- A 4.2 kg battery pack, 250 long, 130 wide and 60 mm high, slides into a robot's base from the rear. This part is one of the two tracks that carry it; 4,000 a year are needed.
- It lies on a 4 mm steel plate and is held by M4 × 12 screws from below, 25 and 225 mm from the pack's rear end.
- A fixed lip at the front holds the pack down. Its underside is 72.3 mm above the plate.
- The plate has air openings on both sides of the track, with 24 mm of solid plate between them.
- The pack's handle, a 2 mm sheet, is screwed to the track's rear end with one M4 × 10, 6 mm above the plate. That joint keeps the pack from sliding out: about 15 N when the robot speeds up on a ramp.
- Indoors and dry; the pack is drawn out now and then for service.

With the 60 mm pack under a lip at 72.3 mm, the track can be 12 mm high and leave 0.3 mm to slide. Standard 12 mm square aluminium bar fits as it comes, so the part is only sawn, drilled, tapped and tumbled. No surface needs milling, and tumbling takes off edges that would scrape the pack's case.

It runs the pack's full 250 mm. At 12 mm wide it stays on the 24 mm strip and leaves the air openings free.

Two M4 threads go right through from below. The M4 × 12 screws pass 4 mm of plate and engage 8 mm, so their tips stay 4 mm under the sliding face.

The rear end has an M4 thread 10 mm deep on the bar's centre, which is the 6 mm height the handle needs. Its screw engages 8 mm, ample for 15 N.

The part in build123d (millimetres):

```python
"""Battery runner. Along x from its rear end, about the middle of its section."""

from build123d import *

BATTERY = (250, 130, 60)
RUNNER = 12
RUNNER_HOLES = 200
RUNNER_THREAD = 10
X = Vector(1, 0, 0)
Z = Vector(0, 0, 1)
ON = (Align.CENTER, Align.CENTER, Align.MIN)


def at(point, way=Z, across=None):
    """The place whose z axis points along way."""
    return Plane(origin=point, x_dir=across, z_dir=way).location


def bore(points, way, d, depth):
    """Flat-bottomed holes from each point along way."""
    with Locations([at(p, way) for p in points]):
        Cylinder(d / 2, depth, align=ON, mode=Mode.SUBTRACT)


def block(x0, x1, y0, y1, z0, z1, mode=Mode.ADD):
    """A box in the part, by its limits."""
    with Locations(((x0 + x1) / 2, (y0 + y1) / 2, (z0 + z1) / 2)):
        Box(abs(x1 - x0), abs(y1 - y0), abs(z1 - z0), mode=mode)


core = RUNNER_THREAD + 2.1
with BuildPart() as runner:
    block(0, BATTERY[0], -RUNNER / 2, RUNNER / 2, -RUNNER / 2, RUNNER / 2)
    bore([((BATTERY[0] + i * RUNNER_HOLES) / 2, 0, -RUNNER / 2) for i in (1, -1)], Z, 4, RUNNER)
    bore([(0, 0, 0)], X, 4, RUNNER_THREAD)
    bore([(0, 0, 0)], X, 3.3, core)

result = runner.part
```
